- Fastens a shower hose under a wall outlet, by hand. Heights are measured from the outlet's lower end.
- Outlet: G1/2 male, full from 1.2 to 13.5 above; a Ø23.5 barrel starts at 16.5 above.
- Hose: a stack of washer, tail flange and crimped flange, Ø18.5, is to be pulled up until the lowest face is 3.9 below. From there a Ø16.1 sleeve hangs down to 11.1 below, and should be hidden.
- The outlet's cover has a slot 25.4 wide and 27.4 long, its wall 13.9 to 14.9 above. The nut reaches through it and stops the sliding cover, with 0.5 mm of play at the sides.
- Pull on the hose: 335 N.
- Visible, polished nickel, wet.
- 12,000 a year.

The slot less its play sets the top at 24.4 mm across. The nut is 27.5 mm long: it starts 15.5 mm above the outlet's end, inside the cover's wall and 1 mm clear of the barrel, and runs 12 mm below to hide the crimped sleeve.

It is turned and threaded from brass CW617N bar, polished and plated. A gentle cone narrows it to 22.8 mm. The thread is 16 mm long and runs 1.7 mm past the outlet's last full crest, so the nut pulls the washer tight before it runs out of thread. A shoulder round a 16.5 mm bore carries the hose's flange.

Two shallow flats that follow the cone are milled for a spanner. Over the thread's end the wall is 1.26 mm, and 0.96 mm under the flats. That is thin, but the whole section there has about 86 mm², so 335 N gives only 3.9 MPa.

CAD program (CadQuery, mm):

```python
"""Hose nut. Its upper end is at z = 0, which is 15.5 mm above the outlet's lower end."""

import cadquery as cq

G_D = 20.955
G_MINOR = 19.1
EASE = 0.3
POCKET_L = 12
BRANCH_FROM = 16
BRANCH_END = 24
SEAL_T = 2
SEAL_SQUEEZE = 0.25
WASHER_T = 2
SQUEEZE = 0.2
ADAPTER_TOP = BRANCH_FROM
LEDGE_T = 1
KEY_PILOT_L = 5.5
SOCKET_L = BRANCH_END + SEAL_T * (1 - SEAL_SQUEEZE) - ADAPTER_TOP
ADAPTER_L = SOCKET_L + POCKET_L + LEDGE_T + KEY_PILOT_L
OUTLET_END = ADAPTER_TOP + ADAPTER_L
NUT_TOP, NUT_L, NUT_D, NUT_END_D, NUT_R, NUT_FLAT, NUT_FLAT_L = 28.5, 27.5, 24.4, 22.8, 2, 0.3, 22
NUT_BORE, NUT_THREAD = 16.5, 16
TAIL_T = 1.5
CRIMP_T = 0.8
HOSE_TOP = OUTLET_END + WASHER_T * (1 - SQUEEZE) + TAIL_T
NUT_SEAT = HOSE_TOP + CRIMP_T - NUT_TOP

r, end, bore = NUT_D / 2, NUT_END_D / 2, NUT_BORE / 2
taper = (r - end) / NUT_L
nut = (
    cq.Workplane("XZ")
    .polyline([
        (G_D / 2, 0), (r - EASE, 0), (r, -EASE), (end, -NUT_L), (bore, -NUT_L), (bore, -NUT_SEAT - EASE), (bore + EASE, -NUT_SEAT),
        (G_MINOR / 2, -NUT_SEAT), (G_MINOR / 2, -NUT_THREAD), (G_D / 2, -NUT_THREAD)])
    .close()
    .revolve(360, (0, 0, 0), (0, 1, 0))
    .faces("<Z").edges(cq.selectors.RadiusNthSelector(-1)).fillet(NUT_R)
)
for side in (1, -1):  # spanner flats, which follow the cone
    top, low = side * (r - NUT_FLAT), side * (r - NUT_FLAT - taper * NUT_FLAT_L)
    flat = (
        cq.Workplane("XZ")
        .polyline([(top, 0), (top + side, 0), (low + side, -NUT_FLAT_L), (low, -NUT_FLAT_L)])
        .close()
        .extrude(r, both=True)
    )
    nut = nut.cut(flat)

result = nut
```
